- Brings the current out at one pole of a five-cell lithium battery; one sits at the plus end, one at the minus end.
- Datum: the middle of the cell's end face.
- Cell: 18.4 mm across; the plus button is 6.6 mm wide, with an insulating ring round it. The cell must not be heated through when the piece is joined to its pole.
- Power wire: soldered on, with its conductor passing through.
- Next cells: centres 19.6 mm away, at 120° and 180°. The piece points to 70°.
- Protection board: 4.5 mm beyond the cell's end at one end of the pack.
- 5 A lasting; sealed, dry case.
- 60,000 a year.

Soldering would heat the cell, so I spot-weld the tab on. The weld must be quick and shallow, so the strip is only 0.2 mm thick. Steel's resistance concentrates the heat at the weld, and 3 µm of nickel stops rust and takes solder.

Steel conducts less well than nickel or copper, so I check it. From weld to wire the strip is 11 mm long and 7 × 0.2 mm in section: 0.13 × 11 / 1.4 gives about 1.0 mΩ, or 0.03 W at 5 A. That is harmless.

The tab is 17 × 7 mm. It starts 3.5 mm behind the cell's middle, which covers the plus button, and its tip lies 13.5 mm from there. The 2 mm wire hole lies 11 mm out, so its edge clears the cell, which reaches 9.2 mm, by 0.8 mm. With the hole 9 mm out, a 15 mm tab would do, but at the minus end the can would lie under more than half of the hole: the conductor couldn't pass through, and soldering there would heat the cell. At the plus end the can's bare edge, which is minus, would lie 1.2 mm under the hole, and a conductor pushed through could short the cell. The wire is soldered on before the tab is welded to the cell, so that the iron's heat stays out of the cell. Its end is cut to 1 mm at most under the tab, so that it stays above the can's edge at the plus end. Corners are rounded to 1 mm to spare the insulation. It is pierced and blanked from strip.

The part in CadQuery (millimetres):

```python
"""Cell tab. The pack's pole, about the cell's middle."""

import cadquery as cq

STRIP_W = 7
STRIP_T = 0.2

TAB_HOLE = (11, 0)  # clear of the can, which reaches 9.2

tab = (
    cq.Workplane("XY")
    .center(5, 0)
    .rect(17, STRIP_W)
    .extrude(STRIP_T)
    .edges("|Z")
    .fillet(1)
)
tab = tab.cut(cq.Workplane("XY").moveTo(*TAB_HOLE).circle(1).extrude(STRIP_T))

result = tab
```
